- Keeps a track sprocket's hub at its distance from the shaft's outer bearing, and passes the clamping force between them.
- The shaft is 25 mm in diameter. From the bearing's outer face, the hub begins at 11 mm.
- The bearing's inner ring is 33.6 mm across its outside. The seal and the fixed outer ring begin beyond that and must not be touched.
- The hub's end face has a keyway that reaches 15.8 mm from the axis.
- An M10 bolt in the shaft's end clamps hub, spacer and inner ring together with about 27 kN. All of them turn together at up to 120 rpm.
- Wet mud gets in here.
- Two per machine, 600 a year.

The part is a plain ring that must have parallel faces, since a wedge would tilt the hub when the bolt is tightened. Boring bright bar, parting it off and facing it gives that cheaply.

The outside is 32 mm. It stays within the 33.6 mm inner ring, so it cannot rub on the seal, and still covers the end of the hub's keyway, all but its corners. The bore is 25.2 mm, which slides over the shaft by hand. The length is 11 mm.

The ring's area is π/4 x (32² - 25.2²) = 305 mm². The clamping force gives 27,000 / 305 = 88 MPa, so mild steel S235 is strong enough without heat treatment. Zinc plating protects it from the mud.

The part in build123d (millimetres):

```python
"""Hub spacer."""

from build123d import *

WALL_Y = 460
DRIVE_BEARING = (25, 33.6, 52, 15)
HOUSING_SEAT = 47
SHAFT_D = 25
SHAFT_COLLAR = (32, 56.5)
BEARING_Y = WALL_Y + HOUSING_SEAT
HUB_Y = (533, 580)
UP = (Align.CENTER, Align.CENTER, Align.MIN)
CUT = Mode.SUBTRACT
bore = SHAFT_D + 0.2
outside = SHAFT_COLLAR[0]
high = HUB_Y[0] - BEARING_Y - DRIVE_BEARING[3]

with BuildPart() as piece:
    Cylinder(outside / 2, high, align=UP)
    Cylinder(bore / 2, high, align=UP, mode=CUT)

result = piece.part
```
